A pallet with loose blocks stands on four legs above a slotted bench top, where a robot empties it.

- Underside of the pallet plate: 195 mm above the bench.
- The plate is 9.53 mm thick, with a countersunk M6 hole over each leg. Its screws reach 10.5 mm below it.
- The plate's corners reach past the axes of the legs, at most by 47 mm one way and 16 mm the other.
- In the bench, an M6 stud stands 12.5 mm out of a slot 8.2 mm wide, under each leg.
- There is room for 30 mm square at each place.
- Load: about 3 kg of plate and blocks in all, and a pupil leaning on one corner with 500 N.
- Teachers want to clamp a sensor at any height.

Needed: 480 a year.

A sensor at any height asks for a slot along the leg, so I use a 20 mm square T-slot section in 6063-T6. It is sawn to 195 mm and anodised black. A slot runs down each of the four sides.

The core between the slots is solid, and both ends are tapped M6, 15 mm deep. That takes the 12.5 mm of stud below and the 10.5 mm of screw above with room left, so the leg seats before either bottoms.

At 20 mm wide, the foot bears on the bench on both sides of the 8.2 mm slot. The section has about 215 mm², and 187 at the tapped ends, where 500 N straight down gives 2.7 MPa. On the corner that reaches out farthest, the 500 N also bends, with 23.5 N m one way and 8 the other. Even if the nearest leg took all of that alone, its section modulus of 790 mm³ would keep the bending to 40 MPa. The sum, 43 MPa, is a quarter of the 170 at which 6063-T6 yields. Handling and the clamp slots set the size, not the load.

Apart from the saw cuts, two drilled and tapped holes are the only work on it.

The part in build123d (millimetres):

```python
"""Pallet leg."""

import math
from types import SimpleNamespace as Sizes
from build123d import *

LEG = 20
PALLET_HEIGHT = 195
WAYS = {"+X": Vector(1, 0, 0), "-X": Vector(-1, 0, 0), "+Y": Vector(0, 1, 0), "-Y": Vector(0, -1, 0), "+Z": Vector(0, 0, 1), "-Z": Vector(0, 0, -1)}
PITCH = {2.5: 0.45, 3: 0.5, 4: 0.7, 5: 0.8, 6: 1, 8: 1.25, 10: 1.5, 12: 1.75, 16: 2}
TAP_DRILL = {3: 2.5, 4: 3.3, 5: 4.2, 6: 5, 8: 6.8, 10: 8.5, 12: 10.2, 16: 14}
DRILL_POINT = 0.5 / math.tan(math.radians(70))
CENTRE = (0, 0)
FEATURES = []           # every machined feature, in order


def spot(way, level, p=CENTRE):
    return Vector({"X": (level, *p), "Y": (p[0], level, p[1]), "Z": (*p, level)}[way[1]])


def seat(way, level, p=CENTRE, turn=0):
    """A place on a face, with its Z looking out along way."""
    return Plane(spot(way, level, p), x_dir=(0, 1, 0) if way[1] == "X" else (1, 0, 0), z_dir=WAYS[way]).location * Rot(0, 0, turn)


def outline(points, radius=0):
    """A flat face through points; a third number is that corner's own radius."""
    face = Face(Wire.make_polygon([(p[0], p[1], 0) for p in points]))
    for p in points:
        if r := p[2] if len(p) > 2 else radius:
            face = face.fillet_2d(r, [min(face.vertices(), key=lambda v: math.hypot(v.X - p[0], v.Y - p[1]))])
    return face


def prism(axis, face, start, end):
    """A flat face drawn out along X, Y or Z."""
    plane = {"X": Plane.YZ, "Y": Plane.XZ, "Z": Plane.XY}[axis]
    return Solid.extrude(Pos(spot("+" + axis, start)) * (plane * face), WAYS["+" + axis] * (end - start))


def turned(profile):
    """A profile of (radius, height) turned about Z."""
    points = [p for p, q in zip(profile, profile[1:] + profile[:1]) if math.dist(p, q) > 1e-6]
    return Solid.revolve(Face(Wire.make_polygon([(r, 0, z) for r, z in points])), 360, Axis.Z)


def join(*solids):
    add(list(solids))


def remove(*solids):
    add(list(solids), mode=Mode.SUBTRACT)


def machined(kind, way, level, solids, **sizes):
    FEATURES.append(Sizes(kind=kind, way=way, level=level, solids=solids, **sizes))
    remove(*solids)


def tapped(way, level, points, m, depth, through=False, above=0):
    """Metric coarse threads; a blind one is drilled three pitches deeper."""
    core, deep = TAP_DRILL[m], depth + 3 * PITCH[m]
    end = [(0, -depth)] if through else [(core / 2, -depth), (core / 2, -deep), (0, -deep - core * DRILL_POINT)]
    cutter = turned([(0, above), (m / 2, above), (m / 2, -depth), *end])
    machined("tap", way, level, [seat(way, level, p) * cutter for p in points], points=points, d=m, depth=depth, through=through, above=above)


def profile(axis, section, start, end):
    rim, cells = section
    join(prism(axis, outline(rim), start, end))
    remove(*[prism(axis, outline(c), start, end) for c in cells])


def leg_section(side):
    """A square T-slot profile with a solid core, to be tapped M6 at its ends."""
    h, mouth, lip = side / 2, side / 7.5, side / 11
    floor = 4.2 + (side - LEG) / 4
    notch = [(-mouth, h), (-mouth, h - lip), (-0.56 * h, h - lip), (-0.56 * h, 0.56 * h + side / 14), (side / 14 - floor, floor)]
    face = [(-h, h), *notch, *[(-u, v) for u, v in notch[::-1]]]
    turn = lambda p, k: p if not k else turn((p[1], -p[0]), k - 1)
    return [(round(u, 2), round(v, 2)) for k in range(4) for u, v in (turn(p, k) for p in face)], []


side = LEG
length = PALLET_HEIGHT

with BuildPart() as piece:
    profile("Z", leg_section(side), 0, length)
    tapped("+Z", length, [CENTRE], 6, 15)
    tapped("-Z", 0, [CENTRE], 6, 15)

result = piece.part
```
